- Closes one end of a wall-mounted switch box and carries its cable entries. The same piece must serve top and bottom.
- Datum: the box's outer back face and its middle line.
- The body is 1 mm stainless 304, folded round back and sides: 163 mm wide inside, inside bend radius 1 mm. The plate stands on the back sheet and is welded in, flush with the body's end.
- Along each side the body's front edge forms a gutter, 15 mm wide with its top at 94 mm, then a 1 mm lip up to 105.7 mm. The lips' inner faces are 133 mm apart. Gutter and lip must run on across the end; the gutters meet at 45°.
- Entries: two 32.5 mm holes for M32 glands, one 16.5 mm for M16.
- Hosed daily with alkaline foam, IP65.
- 8,000 a year.

The plate has to continue the body's gutter and lip, so it is the same 1 mm 304 sheet with the same 1 mm inside bends. Equal thickness also suits the TIG weld. A laser cuts the blank with its three holes, and the brake makes two folds: lip, then gutter. In the other order the 92 mm wall would hang close beside the die while the lip is folded, and could strike the die's holder.

The wall is 163 mm wide to fit between the body's sides. Its two rear corners are rounded to 1 mm, so that they seat in the body's bends. The gutter's ends are cut at 45°, and the lip is 133 mm long to butt between the side lips.

The entries lie 29, 39 and 29 mm from the back, with the middle hole furthest out. The stagger leaves about 7 mm of sheet between holes; in one row at the same spacing it would be 5.5 to 6 mm. All holes stay well clear of the folds. Turned half round, the plate fits the other end.

The part in OpenSCAD (millimetres):

```openscad
// End plate.

$fn = 96;

WIDTH = 165;
HEIGHT = 250;
DEPTH = 110;
SHEET = 1;  // also the inside radius of its bends
FOLD = 2 * SHEET;
BODY_D = 94;
GUTTER = 15;
LIP_TOP = 105.7;
LIP_X = WIDTH / 2 - GUTTER;
LIP_Y = HEIGHT / 2 - GUTTER;
M16 = 16.5;
M32 = 32.5;
ENTRIES = [[-37.5, 29, M16], [-7.5, 39, M32], [31, 29, M32]];  // across, from the wall, hole
eps = 0.01;

function arc(c, r, from, to, n = 24) =
    [for (i = [0:n]) let (a = from + (to - from) * i / n) c + r * [cos(a), sin(a)]];

// Section of wall, gutter and lip, bent at an inside radius of SHEET.
module folded() {
    wall_bend = [HEIGHT / 2 - FOLD, BODY_D - FOLD];
    lip_bend = [LIP_Y + SHEET, BODY_D + SHEET];
    polygon(concat(
        [[HEIGHT / 2, SHEET]],
        arc(wall_bend, FOLD, 0, 90),
        arc(lip_bend, SHEET, 270, 180),
        [[LIP_Y, LIP_TOP], [LIP_Y - SHEET, LIP_TOP]],
        arc(lip_bend, FOLD, 180, 270),
        arc(wall_bend, SHEET, 90, 0),
        [[HEIGHT / 2 - SHEET, SHEET]]
    ));
}

// What the upper end plate takes of the front frame.
module mitre(lip_x) {
    half = [
        [lip_x, LIP_Y - FOLD],
        [lip_x, LIP_Y + SHEET],
        [LIP_X + SHEET, LIP_Y + SHEET],
        [WIDTH / 2 - FOLD, HEIGHT / 2 - FOLD],
        [WIDTH / 2 - FOLD, HEIGHT / 2 + FOLD]
    ];
    polygon(concat(half, [for (i = [len(half) - 1:-1:0]) [-half[i].x, half[i].y]]));
}

// Waste outside the rounded lower corner of the wall.
module corner() {
    translate([WIDTH / 2 - FOLD, FOLD])
        difference() {
            translate([0, -SHEET - eps])
                square([SHEET + eps, SHEET + eps]);
            circle(SHEET);
        }
}

difference() {
    rotate([90, 0, 90])
        linear_extrude(WIDTH - 2 * SHEET, center = true)
            folded();

    // rounded lower corners
    for (m = [0, 1])
        mirror([m, 0, 0])
            translate([0, HEIGHT, 0])
                rotate([90, 0, 0])
                    linear_extrude(HEIGHT)
                        corner();

    // mitred gutter and lip
    translate([0, 0, BODY_D - FOLD])
        linear_extrude(DEPTH)
            difference() {
                square([WIDTH, HEIGHT + FOLD], center = true);
                mitre(LIP_X - SHEET);
            }

    // cable entries
    for (e = ENTRIES)
        translate([e[0], HEIGHT, e[1]])
            rotate([90, 0, 0])
                cylinder(d = e[2], h = HEIGHT);
}
```
